This part closes the top of an oval air cylinder and guides the piston rod through it. Datum: rod axis at the joint between cylinder and upper housing, z up.

Below the joint the bore is oval, x -5.3 to 6.1, y ±5.2. Around its mouth is a seat 0.75 mm deep and 0.7 mm wider all round. The piston must stop against this part at z = -3.4. Air enters the chamber through a 0.8 mm hole in the bore's wall, centred at z = -3.1, and must not be shut off.

Above the joint, the hardened upper housing has a slot 4.4 mm in x by 10.4 in y, 4.2 deep. It is the only true reference for the rod. A head 7.98 mm in diameter, cut to 4.39 in x, moves in that slot down to z = 0.2.

The rod is hard steel, 3.985 mm in diameter. Pressure reaches 8 bar, and the piston may push up with 75 N. We build 2,000 a year.

A hard steel rod wants a softer bearing metal, so the whole cover is phosphor bronze and the rod runs directly in a reamed 4 mm hole. That saves a bush in a part only 3.4 mm thick below the joint.

The upper housing locates it. Two posts, 4 mm high and 4.39 mm wide, stand in the ends of the slot with 0.01 mm of play, and set both centre and angle. The head's round ends run between them on an 8 mm bore. In the cylinder the cover has 0.1 mm of play a side, so the two locations don't fight. Posts and bearing are machined in one set-up.

A 0.7 mm flange is trapped between the housings, so no screws are needed. O-rings of 1 mm cord seal the bore, squeezed by 20 %, and the rod, by 15 %.

The stop is a 6 mm boss standing 0.4 mm down. Around it a gap of 0.4 mm stays open to the air hole when the piston is up.

The model, in CadQuery:

```python
"""Cover. Drawn z up from the underside of its stop boss; the brief's datum, the joint, is at z = COVER_H, 3.4 mm higher."""

import cadquery as cq

BREAK = 0.2  # broken edges and the mouths of holes
LEAD_IN = 0.3
STROKE = 2  # of the piston
ROD_GLAND = 0.85
COVER_GLAND = 0.8
GLAND_W = 1.25
CYLINDER_H = 12
BORE_L, BORE_W, BORE_FLOOR = 11, 10, 3.4  # polished to Ra 0.4 after anodising
BORE_BLUNT, BORE_CORNER = -5, 3.5  # the oval is blunt toward the ports, which need a 5 mm wall; its centroid is 0.3 off the rod
BORE_ARC_X = BORE_BLUNT + BORE_L - BORE_W / 2  # centre of its round end
STEP = 0.2
STEP_X = -0.1
PISTON_DISC = 3
PISTON_BOSS_H = 0.2
PISTON_H = PISTON_DISC + PISTON_BOSS_H
COVER_Z = BORE_FLOOR + PISTON_H + STROKE
COVER_H = CYLINDER_H - COVER_Z
COVER_PLAY = 0.1  # a side, in the cylinder: the upper housing locates the cover
COVER_BOSS_H, COVER_BOSS_D = 0.4, 6  # the upper travel stop
COVER_FLANGE_H, COVER_FLANGE = 0.7, 0.7  # its thickness, and how far its seat stands beyond the bore; the flange is smaller by COVER_PLAY
COVER_HOLE, COVER_LIP = 4.2, 0.5  # over the rod's O-ring; under it the bronze is reamed H7 and is the rod's bearing
ROD_SEAL_Z = COVER_H - COVER_LIP - GLAND_W / 2
COVER_LAND = 0.6  # under the outer O-ring
COVER_SEAL_Z = COVER_BOSS_H + COVER_LAND + GLAND_W / 2
POST_H, POST_PLAY = 4, 0.01  # two posts stand in the ends of the upper housing's slot; they pilot and clock the cover
WAY_L, WAY_W = 4.4, 10.4  # the upper housing's slot, hardened and ground: its long sides take the head's twist and side load
ROD_D = 4
SKIRT_D = 8


def oval(origin, grow=0.0):
    """The bore's outline, larger by grow all round."""
    blunt, half = BORE_BLUNT - grow, BORE_W / 2 + grow
    corner = BORE_CORNER + grow
    return (
        cq.Workplane("XY", origin=origin)
        .moveTo(BORE_ARC_X, half)
        .lineTo(blunt + corner, half)
        .tangentArcPoint((blunt, half - corner), relative=False)
        .lineTo(blunt, corner - half)
        .tangentArcPoint((blunt + corner, -half), relative=False)
        .lineTo(BORE_ARC_X, -half)
        .threePointArc((BORE_ARC_X + half, 0), (BORE_ARC_X, half))
        .close()
    )


def upper_oval(z, grow=0.0):
    """The outline of the bore's wider part, where the cover sits."""
    return oval((STEP_X, 0, z), STEP + grow)


# spigot with its O-ring's groove, flange and stop boss
groove = (
    upper_oval(COVER_SEAL_Z)
    .extrude(GLAND_W / 2, both=True)
    .cut(upper_oval(COVER_SEAL_Z, -COVER_GLAND).extrude(GLAND_W / 2, both=True))
)
cover = (
    upper_oval(COVER_BOSS_H, -COVER_PLAY)
    .extrude(COVER_H - COVER_BOSS_H)
    .faces("<Z")
    .edges()
    .chamfer(LEAD_IN)
    .cut(groove)
    .union(upper_oval(COVER_H - COVER_FLANGE_H, COVER_FLANGE - COVER_PLAY).extrude(COVER_FLANGE_H))
    .union(cq.Workplane("XY").circle(COVER_BOSS_D / 2).extrude(COVER_BOSS_H))
)

# two posts, cut from a ring
joint = cq.Workplane("XY", origin=(0, 0, COVER_H))
posts = (
    joint.circle((WAY_W - POST_PLAY) / 2)
    .extrude(POST_H)
    .intersect(joint.rect(WAY_L - POST_PLAY, 2 * WAY_W).extrude(POST_H))
    .faces(">Z")
    .edges()
    .chamfer(LEAD_IN)
    .cut(joint.circle(SKIRT_D / 2).extrude(POST_H))
)
cover = cover.union(posts)

# the rod's bearing and its O-ring's groove
cover = (
    cover.faces("<Z")
    .workplane(origin=(0, 0, 0))
    .cskHole(ROD_D, ROD_D + BREAK, 90)
    .copyWorkplane(cq.Workplane("XY", origin=(0, 0, COVER_H)))
    .cskHole(COVER_HOLE, ROD_D + 2 * LEAD_IN, 90, COVER_LIP)
    .cut(cq.Workplane("XY", origin=(0, 0, ROD_SEAL_Z)).cylinder(GLAND_W, ROD_D / 2 + ROD_GLAND))
)

result = cover
```
